In a toy's steering turret an upright 2 mm shaft, turning at 333 rpm, must drive a level axle at about 194 rpm. All heights are from the point where the two axes cross. The shaft ends at 4.9 mm and is knurled from 5.4 to 8.4 mm, to carry the torque into a pressed-on gear; the turret's bearing face lies above at 8.7 mm, and walls stand 6.2 mm to each side. The mating gear on the axle is a straight bevel with 12 teeth, module 1, 25° pressure angle and a profile shift of −0.3, and the axle is at most 3.8 mm thick. If a child holds the wheels, the stalled motor puts up to 50 mN·m on the shaft. The gear is pressed on from below once the turret is in place, and nobody measures its depth. Yearly quantity: 100,000.

194 / 333 of 12 teeth makes this a 7-tooth bevel. On its 30° cone it cuts like a gear of 8.1 teeth, and at 25° that needs a shift of about 0.28 to escape undercut. The mate's −0.3 allows +0.3 here.

Stall sets the strength. At the middle of the face the pitch radius is 2.7 mm, so 50 mN·m gives about 18 N on the teeth. The face starts 3.4 mm from the crossing, clear of the axle, and is about 3 mm long on the slope. Acetal suits the sliding, and the whole tooth form comes out of the mould in one pull.

Above the teeth a hub, 4.6 mm across, ends at 8.6 mm, so it runs under the turret's face with 0.1 mm of play. The 1.94 mm press bore enters there and stops at 4.9 mm. The shaft's end meets that floor and sets the depth, and 1.5 mm of solid acetal remains at the small end.

CAD program (FreeCAD, mm):

```python
"""Turret pinion. Its origin is where the turret shaft's axis crosses the axle's."""

import math
import FreeCAD as App
import Part
from FreeCAD import Vector

FINE_DRAFT = 0.6
LEAD_IN = 0.3
HUB = 4.6
PRESS_BORE = 1.94
WHEEL_D = 20
AXLE_Z = WHEEL_D / 2
TURRET_PINION, AXLE_CROWN = (1, 7, 0.3, 25), (1, 12, -0.3, 25)  # a bevel pair
TURRET_PINION_Z = (3.4, 6.5, 8.6)
BACKLASH = 0.18  # in modules, off each wheel


def pitch_r(gear):
    return gear[0] * gear[1] / 2


TURRET_SHAFT_Z = 14.9


def tan(degrees):
    return math.tan(math.radians(degrees))


def polar(r, degrees):
    return Vector(r * math.cos(math.radians(degrees)), r * math.sin(math.radians(degrees)), 0)


def peg(x, y, z0, z1, d, draft=FINE_DRAFT):
    """A boss or core pin that is d across at z0 and narrows toward z1."""
    h = abs(z1 - z0)
    return Part.makeCone(d / 2, d / 2 - h * tan(draft), h, Vector(x, y, z0), Vector(0, 0, z1 - z0))


def bore(x, y, z0, z1, d):
    """A pin hole from its mouth at z0, with a lead-in, to z1."""
    r, inward, along = d / 2, math.copysign(LEAD_IN, z1 - z0), Vector(0, 0, z1 - z0)
    mouth = Part.makeCone(r + LEAD_IN, r, LEAD_IN, Vector(x, y, z0), along)
    return mouth.fuse(Part.makeCylinder(r, abs(z1 - z0) - LEAD_IN, Vector(x, y, z0 + inward), along))


def pitch_half(gear):
    """Half the angle, in radians, that a tooth takes at the pitch circle."""
    _, teeth, shift, pressure = gear
    return (math.pi / 2 + 2 * shift * tan(pressure) - BACKLASH) / teeth


def toothed(teeth, root, flank):
    """A ring of teeth, one of them on +x; flank gives radius and half angle at the foot, middle and tip of the involute."""
    edges, (start, foot) = [], flank[0]
    for k in range(teeth):
        at = lambda radius, degrees: polar(radius, 360 * k / teeth + degrees)
        up, down = [at(radius, -a) for radius, a in flank], [at(radius, a) for radius, a in flank[::-1]]
        following = 360 / teeth - foot
        gap = [down[-1], *([at(root, foot), at(root, following)] if root < start - 0.05 else []), at(start, following)]
        edges += [Part.Arc(*up).toShape(), Part.makeLine(up[-1], down[0]), Part.Arc(*down).toShape()]
        edges += [Part.makeLine(a, b) for a, b in zip(gap, gap[1:])]
    return Part.Wire(edges)


def bevel_cones(gear, mate):
    """The half angles, in radians, of a bevel gear's root, pitch and tip cones."""
    m, teeth, shift, _ = gear
    pitch, reach = math.atan2(teeth, mate[1]), math.hypot(pitch_r(gear), pitch_r(mate))
    return [pitch + math.atan(m * rise / reach) for rise in (shift - 1.25, 0, 1 + min(shift, shift / 2))]


def heel_r(gear, mate, z):
    """The radius of a bevel gear's back cone at z."""
    return pitch_r(gear) + (pitch_r(mate) - z) * mate[1] / gear[1]


def bevel_teeth(gear, mate, toe, back):
    """Straight bevel teeth with spherical involute flanks, from z = toe to the back cone; their apex is the origin."""
    root, pitch, tip = bevel_cones(gear, mate)
    base = math.asin(math.sin(pitch) * math.cos(math.radians(gear[3])))
    rolled = lambda a: math.acos(min(math.cos(a) / math.cos(base), 1)) / math.sin(base) - math.acos(min(math.tan(base) / math.tan(a), 1))
    start = max(base, root)
    flank = [(a, math.degrees(pitch_half(gear) + rolled(pitch) - rolled(a))) for a in (start, math.atan((math.tan(start) + math.tan(tip)) / 2), tip)]
    sections = [
        toothed(gear[1], z * math.tan(root), [(z * math.tan(a), half) for a, half in flank]).translated(Vector(0, 0, z))
        for z in (toe, back + 1)
    ]
    back_cone = Part.makeCone(heel_r(gear, mate, 0), heel_r(gear, mate, back), back)
    return Part.makeLoft(sections, True, True).common(back_cone)


toe, back, hub = TURRET_PINION_Z
gear = bevel_teeth(TURRET_PINION, AXLE_CROWN, toe, back).fuse(peg(0, 0, back, hub, HUB))
gear = gear.cut(bore(0, 0, hub, TURRET_SHAFT_Z - AXLE_Z, PRESS_BORE))

result = gear
Part.show(result)
```
